- Closes the underside of a round robot vacuum, below a deck at z = 23. It slides over 16 mm sills under up to 27 N.
- Datum: floor under the body's centre; nose −y, left +x; mm.
- Leave open: battery hatch, x −66 to 15, y −92.5 to −14, its front right corner cut off at radius 95; wheel covers, x ±68 to ±129, y −64.7 to −21.2, with a tab to the rim in front; tyres, x ±95 to ±112, y −29 to 37, and their dropping arms, to x ±130.5, y 19; caster, sweeping 45 across at (0, −115.5); brush guard, x ±83, y 4.8 to 62.5; side-brush shaft at (−97, −86.5), whose hub sweeps 42.4 across up to z = 14; a 9.2 mm carpet sensor at (−42.5, −95.5); three 21 x 6 floor sensors at radius 144.3, at the nose and 76.4° either side.
- A water tank, x ±122.5, slides in from behind y = 66.5. Its prongs span x ±112.5 to ±122.5, tips y = 29, undersides z = 17.5. Sprung barbs reach x ±125, rear faces y = 86.5. Shoulders, x ±108.5 to ±112.5, y = 64.9, stop it against the cover.
- The tank carries a mop, whose ears, x ±89.3 to ±125.5, reach forward to y = 49.3 and up to z = 12.4.
- A bumper strip, from radius 146 outward, z 18.5 to 20.7, and up to 21.9 beyond radius 151, runs 98.5° either side of the nose and gives by up to 3.
- Two 4.2 mm brush trunnions, at x −60 and 21, y −10, z 18, hang in saddles open below. When the robot is lifted, the module's rear hangs on the cover, at z = 12, by two lugs, x ±83 to ±87, y 51.6 to 53.2.
- The deck takes the cover's 2.9 mm screws in bosses at (±63.5, −108.5), down to z = 20.9, and at (−70.5, −19.5) and (88, −16.5), down to z = 14.3; at (±141, 7.5) they enter the deck itself.
- 150,000 a year.

The cover must slide over sills, guide the tank and keep the brush module in its saddles. At this volume one ABS moulding with a 2 mm skin does all three.

Its belly lies 10 mm above the floor. At the nose it ramps up from radius 96 to 18.5 mm at radius 140, so a 16 mm sill meets a slope and not a wall.

Channels 10.6 mm wide take the 10 mm prongs. Their mouths flare, so the tank finds its way in unseen. The notches for the barbs end square, 0.03 mm behind the barbs' faces, and the cover's rear edge stands 0.26 mm ahead of the tank's shoulders, so the tank has only 0.3 mm of play lengthways.

Two ribs stand 0.1 mm below the trunnions and hold them in the saddles when the robot is lifted. A long rib backs the narrow strip between the hatch and the right wheel cover. Six 2.9 mm screws, with sunk heads, hold the cover to the deck.

The model, in CadQuery:

```python
"""Bottom cover."""

import math
import cadquery as cq

WALL = 2
DRAFT = 1
SEAM = 0.3
THIN_BLEND = 0.8
SHUT_OFF = 3  # draft of an edge along which the mould's halves close on each other
SMALL, LARGE = 2.2, 2.9  # thread-forming screws
CLEAR = {SMALL: 2.5, LARGE: 3.2}
HEAD = {SMALL: 4.6, LARGE: 6.4}
FRONT_R = 160
BELLY, NOSE, BAND = 10, 18.5, 21  # heights of the underside, of the ramp's lip and of the rim band
DECK = 23
NOSE_RAMP_R, SIDE_RAMP_R, STEP_R, BAND_R, WING_R = 96, 126, 140, 147.8, 154.2
NOSE_RAMP_ARC = 48
SIDE_RAMP_ARC = 73.5
BAND_ARC = 101.7
COVER_SCREWS = [(63.5, -108.5, 19.2), (-63.5, -108.5, 19.2), (-70.5, -19.5, 12.6), (88, -16.5, 12.6), (141, 7.5, BAND), (-141, 7.5, BAND)]
WHEEL_COVER_SCREWS = [(74.5, -59, 12.6), (88, -25.5, 12.6), (134, -54.5, BAND)]
HATCH_SCREWS = [(-37, -81, 12.6), (8, -81, 12.6), (-53.5, -20.5, 12.6), (3, -20.5, 12.6)]
SEAT = 1.7  # plastic under a screw's head
HATCH = (-66, 15, -92.5, -14)
HATCH_R = 95
WHEEL_COVER = (68, -64.7, -21.2)  # inner, front and rear edge
COVER_GATES = [(HATCH[1], -53), (WHEEL_COVER[0], -45.5), (-WHEEL_COVER[0], -45.5)]
WELL_X, WELL_Y = (92.5, 111.5, 115.7, 132.6), (-42.4, -32.3, 24, 40)
CLIFF_R = 144.3
CLIFF_BEARINGS = (0, 76.4, -76.4)
CLIFF_WINDOW = (21, 6)
CARPET_EYE, CARPET_EYE_D = (-42.5, -95.5), 9.5
BLANK_PAD = (27, 55.5, -123.5, -103)
SCOOP_Y, SCOOP_R = 31.6, 13
CASTER = (0, -115.5)
CASTER_RECESS = 47
SIDE_BRUSH = (-97, -86.5)
DISH_R = 34.5
DISH_TOP = 19
GUARD = (-83, 83, 4.8, 62.5)
FLOAT_PIVOT = (-10, 18)
FLOAT_ARMS = (-60, 21)
TRUNNION_D = 4.2
CLOTH_X = 125.5
CLOTH_NOTCH_X = 89.3
CLOTH_Y = (49.3, 73)
BAY_EDGE = 64.7
EAR_ROOF = 14.6
TANK_X = 122.5
PRONG_X, PRONG_TIP, PRONG_FOOT, RAIL_PLAY = 112.5, 29, 17.5, 0.3
LATCH_Y = 86.5
LATCH_BITE = 1.7
WING_GAP = 0.8


def polar(r, bearing):
    return r * math.sin(math.radians(bearing)), -r * math.cos(math.radians(bearing))


def outline(*corners):
    """A polygon; a corner's third number rounds it."""
    path = cq.Workplane()
    for i, corner in enumerate(corners):
        p, r = cq.Vector(*corner[:2]), corner[2] if len(corner) > 2 else 0
        a = (cq.Vector(*corners[i - 1][:2]) - p).normalized()
        b = (cq.Vector(*corners[(i + 1) % len(corners)][:2]) - p).normalized()
        half = a.getAngle(b) / 2
        start, end = p + a * (r / math.tan(half)), p + b * (r / math.tan(half))
        path = path.lineTo(start.x, start.y) if i else path.moveTo(start.x, start.y)
        if r:
            middle = p + (a + b).normalized() * (r / math.sin(half) - r)
            path = path.threePointArc((middle.x, middle.y), (end.x, end.y))
    return path.close()


def rect(x0, x1, y0, y1, r=0):
    return outline((x0, y0, r), (x1, y0, r), (x1, y1, r), (x0, y1, r))


def grown(box, by):
    return box[0] - by, box[1] + by, box[2] - by, box[3] + by


def disc(d, x=0, y=0):
    return cq.Workplane().moveTo(x, y).circle(d / 2)


def group(*solids):
    """Several solids on one stack."""
    return cq.Workplane().newObject([v for solid in solids for v in solid.vals()])


def both(*solids):
    """On the left side and on the right."""
    return group(*solids, *(solid.mirror("YZ") for solid in solids))


def drawn(sketch, z0, z1, draft=DRAFT):
    """A sketch extruded from z0 to z1; it narrows on its way by the draft."""
    solid = sketch.extrude(abs(z1 - z0), taper=draft)
    if z1 < z0:
        solid = solid.mirror("XY")
    return solid.translate((0, 0, z0))


def through(sketch):
    """A sketch extruded through the whole height."""
    return drawn(sketch, 0, 30, 0)


def turned(*profile, arc=(180, 540)):
    """A profile in radius and height, revolved between two bearings."""
    solid = cq.Workplane("XZ").polyline(list(profile)).close().revolve(arc[1] - arc[0], (0, 0), (0, 1))
    return solid.rotate((0, 0, 0), (0, 0, 1), arc[0] - 90)


def blend(piece, height, least, x, y):
    """Rounds the feet of the walls on the floor at a height: those longer than least and beyond x and y, where the floor's own brinks lie."""
    feet = piece.edges("#Z").filter(
        lambda e: abs(e.Center().z - height) < 0.01 and e.Length() > least and abs(e.Center().x) > x and y < e.Center().y < BAY_EDGE
    )
    return feet.fillet(THIN_BLEND)


WHEEL_COVER_BOTH = [(side * x, y, z) for side in (1, -1) for x, y, z in WHEEL_COVER_SCREWS]
UNDER_SCREWS = [(*s, LARGE) for s in COVER_SCREWS] + [(*s, SMALL) for s in WHEEL_COVER_BOTH + HATCH_SCREWS]
LATCH_TIP = TANK_X + WING_GAP + LATCH_BITE


def cliff_windows(by, height):
    """The cliff windows' ovals, grown all round."""
    length, width = CLIFF_WINDOW
    window = cq.Workplane().center(0, -CLIFF_R).slot2D(length + 2 * by, width + 2 * by).extrude(height)
    return group(*(window.rotate((0, 0, 0), (0, 0, 1), a) for a in CLIFF_BEARINGS))


def ramp(foot, half_arc, lift):
    return turned((foot, 0), (FRONT_R, 0), (FRONT_R, NOSE + lift), (STEP_R, NOSE + lift), (foot, BELLY + lift), arc=(-half_arc, half_arc))


def belly(w):
    """The body below the deck, less a wall of w."""
    body = turned((0, BELLY + w), (SIDE_RAMP_R + 1, BELLY + w), (WING_R - w, NOSE + 1 + w), (WING_R - w + 0.1, DECK + w), (0, DECK + w))
    body = body.cut(ramp(SIDE_RAMP_R, SIDE_RAMP_ARC + w / 2, w))
    body = body.cut(ramp(NOSE_RAMP_R, NOSE_RAMP_ARC + w / 2, w))
    # Shallow bays beside the caster, each with a blank panel sunk 0.5 deeper
    x0, x1, y0, y1 = BLANK_PAD
    bay = outline((x1 + 1 + w, y1 + 1 + w, 5), (x1 + 1 + w, -150), (11 - w, -150), (x0 - 1 - w, -120), (x0 - 1 - w, y1 + 1 + w, 5))
    body = body.cut(both(through(bay).intersect(ramp(NOSE_RAMP_R, 40, w + 1.2))))
    if not w:
        body = body.cut(both(through(rect(*BLANK_PAD, 4)).intersect(ramp(NOSE_RAMP_R, 40, 1.7))))
    # Rim band, under which the bumper's strip slides
    top = BAND + 3 * w
    lean = (top - BELLY) * math.tan(math.radians(0.6))
    arc = BAND_ARC + w * 0.4
    rear = drawn(outline((0, 0), polar(900, arc), polar(900, -arc)), BELLY, top + 1, -0.6)
    lobe = outline((-24 + w, -132), (-11 + w, -144.6 + w, 10), (11 - w, -144.6 + w, 10), (24 - w, -132))
    lobe = drawn(lobe, BELLY, top + 1, -0.6).rotate((0, 0, 0), (0, 0, 1), 45)
    rim = turned((STEP_R - w, BELLY), (FRONT_R + 5, BELLY), (FRONT_R + 5, top), (STEP_R - w + lean, top))
    body = body.cut(rim.cut(group(rear, both(lobe))))
    # The eye's two halves overlap
    eye = [
        outline((131 - w, -48 - w), (150, -52 - w), (150, -36 + w), (131 - w, -36 + w)),
        outline((132.45 - w, -45 + w), (150, -45 + w), (150, -20 + w), (139.5 - w, -18 + w)),
    ]
    body = body.cut(both(*(drawn(half, BELLY, top, 0.6) for half in eye)))
    strip = turned((BAND_R, 0), (FRONT_R + 5, 0), (FRONT_R + 5, 30), (BAND_R, 30), arc=(-BAND_ARC, BAND_ARC))
    body = body.cut(strip.cut(cliff_windows(2.5, 30)))
    # A dish for the side brush, and a blank one on the left to match
    bowl = (
        cq.Workplane("YZ")
        .moveTo(0, DISH_TOP + w)
        .lineTo(13, DISH_TOP + w)
        .tangentArcPoint((DISH_R + 1, BELLY + w - 1), relative=False)
        .lineTo(DISH_R + 1, 0)
        .lineTo(0, 0)
        .close()
        .revolve(360, (0, 0), (0, 1))
        .translate((*SIDE_BRUSH, 0))
    )
    body = body.cut(both(bowl))
    # Recesses into which the mop's ears rise
    ear = rect(CLOTH_NOTCH_X - 0.3 - 0.85 * w, CLOTH_X + 0.4 + w, CLOTH_Y[0] - 0.6 - w, 170)
    body = body.cut(both(drawn(ear, 0, EAR_ROOF + w, 0.6)))
    # Finger scoop at the roller's free end
    x0, x1 = -WELL_X[0] - 3, GUARD[0] + 3
    return body.cut(cq.Workplane("YZ", origin=(x0, 0, 0)).center(SCOOP_Y, 0).circle(SCOOP_R + w).extrude(x1 - x0))


def boss_foot(seat):
    return DECK if seat >= BAND else seat + SEAT


def underside(body):
    """The skin from which the bottom cover, the wheel covers and the hatch are cut."""
    inner_x, arm_x, hub_x, outer_x = WELL_X
    arm_y, tyre_y, hub_y, rear_y = WELL_Y
    well = outline((inner_x, tyre_y, 2), (arm_x, tyre_y, 1), (arm_x, arm_y), (outer_x, arm_y), (outer_x, hub_y, 3), (hub_x, hub_y, 3), (hub_x, rear_y, 2), (inner_x, rear_y, 6))
    room = belly(WALL)
    room = room.cut(group(*(drawn(disc(HEAD[size] + 3, x, y), 9, boss_foot(z) + 9 * (z >= BAND)) for x, y, z, size in UNDER_SCREWS)))
    room = room.cut(drawn(disc(CASTER_RECESS + 4.4, *CASTER), 9, 30).intersect(drawn(rect(-40, 40, -150, HATCH[2] - 3), 9, 30)))
    room = room.cut(drawn(rect(-TANK_X - 3.5, TANK_X + 3.5, BAY_EDGE - 2.7, 170), 9, 30))

    skin = body.cut(room)
    skin = skin.cut(both(through(well)))
    skin = skin.cut(drawn(disc(CASTER_RECESS + 0.4, *CASTER), 9, 30))
    skin = skin.cut(group(through(disc(CARPET_EYE_D, *CARPET_EYE)), through(disc(13, *SIDE_BRUSH)), both(through(disc(2, 143, -17)))))
    skin = skin.cut(cliff_windows(0.1, 30))
    skin = skin.cut(cliff_windows(1.1, BAND + 0.6))
    groove = cq.Workplane().center(-SIDE_BRUSH[0], SIDE_BRUSH[1]).circle(24.8 / 2).circle(22.8 / 2)
    skin = skin.cut(drawn(groove, 15, DISH_TOP + 0.8, 0))
    skin = skin.cut(group(*(drawn(disc(HEAD[size] + 0.2, x, y), z - 9, z) for x, y, z, size in UNDER_SCREWS)))
    return skin.cut(group(*(through(disc(CLEAR[size], x, y)) for x, y, z, size in UNDER_SCREWS)))


def hatch(by):
    return through(rect(*grown(HATCH, by), 1)).intersect(through(disc(2 * (HATCH_R + by))))


def wheel_cover_outline(by):
    x, front, rear = WHEEL_COVER
    return outline((x - by, front - by, 8), (FRONT_R, front - by), (FRONT_R, -60 + by), (129 + by, -50.5 + by), (129 + by, rear + by), (x - by, rear + by, 13))


def make_bottom_cover():
    body = belly(0)
    cover = underside(body)
    cover = cover.cut(group(hatch(SEAM / 2), both(through(wheel_cover_outline(SEAM / 2)))))
    cover = cover.cut(through(rect(-12, 12, HATCH[2] - 4, HATCH[2] + 3)))
    cover = cover.cut(through(rect(*grown(GUARD, 0.5)[:3], 100)))
    cover = cover.cut(drawn(rect(-TANK_X - WING_GAP, TANK_X + WING_GAP, BAY_EDGE - 0.3, 170), 9, 30))
    # The walls' ends lean beside the caster and the guard, and the seams clear the gates of the hatch and the wheel covers
    for ends in (rect(-15, 15, HATCH[2] - 9, HATCH[2] + 3), rect(*grown(GUARD, 1.2)[:2], GUARD[3] - 3, 100)):
        cover = cover.cut(drawn(ends, DECK + 0.1, BELLY + WALL, SHUT_OFF))
    cover = cover.cut(group(*(through(rect(x - SEAM - 0.1, x + SEAM + 0.1, y - 3.5, y + 3.5)) for x, y in COVER_GATES)))
    # Channels for the tank's prongs, with flared mouths
    inner, outer, floor = PRONG_X - RAIL_PLAY, TANK_X + RAIL_PLAY, PRONG_FOOT - 0.2
    walls = [rect(inner - 2.2, inner + 0.1, WELL_Y[3] + 1, BAY_EDGE - 1.5), rect(outer - 0.1, outer + 2.2, PRONG_TIP + 3, BAY_EDGE - 1.5)]
    cover = cover.union(both(*(drawn(wall, BELLY + 1, DECK, 0.6) for wall in walls)))
    ribs = [rect(inner - 1, outer + 1, y, y + 1.8) for y in (WELL_Y[3] + 2, BAY_EDGE - 9)]
    cover = cover.union(both(*(drawn(rib, BELLY + 1, floor, 0.6) for rib in ribs)))
    channel = rect(inner, outer, 0, BAY_EDGE)
    mouth = outline((inner + 1, BAY_EDGE - 15.3), (outer - 0.7, BAY_EDGE - 10), (outer + 0.7, BAY_EDGE), (outer + 0.7, 70), (inner - 1, 70))
    cover = cover.cut(both(drawn(channel, DECK + 1, floor, 0.6), drawn(mouth, DECK + 1, floor, 0.6)))
    # Notches behind whose square ends the tank's barbs catch
    cover = cover.cut(both(through(rect(TANK_X, LATCH_TIP + 0.4, LATCH_Y - 9, LATCH_Y + 0.03))))
    # A rib backs the strip between the hatch and the right wheel cover
    cover = cover.union(drawn(rect(0.5 - WHEEL_COVER[0], HATCH[0] - 0.2, WHEEL_COVER[1] - 6, WHEEL_COVER[2] - 3), BELLY + 1, DECK, 0.6))
    # Ribs that close the brush module's saddles
    saddles = [rect(x - 2.5, x + 2.5, FLOAT_PIVOT[0] - 1, FLOAT_PIVOT[0] + 1) for x in FLOAT_ARMS]
    cover = cover.union(group(*(drawn(rib, BELLY + 1, FLOAT_PIVOT[1] - TRUNNION_D / 2 - 0.1) for rib in saddles)))
    cover = cover.intersect(body)
    cover = blend(cover, BELLY + WALL, least=3, x=-GUARD[0] + 0.55, y=WELL_Y[3] + 0.1)
    return blend(cover, EAR_ROOF + WALL, least=11, x=88, y=47)


result = make_bottom_cover()
```
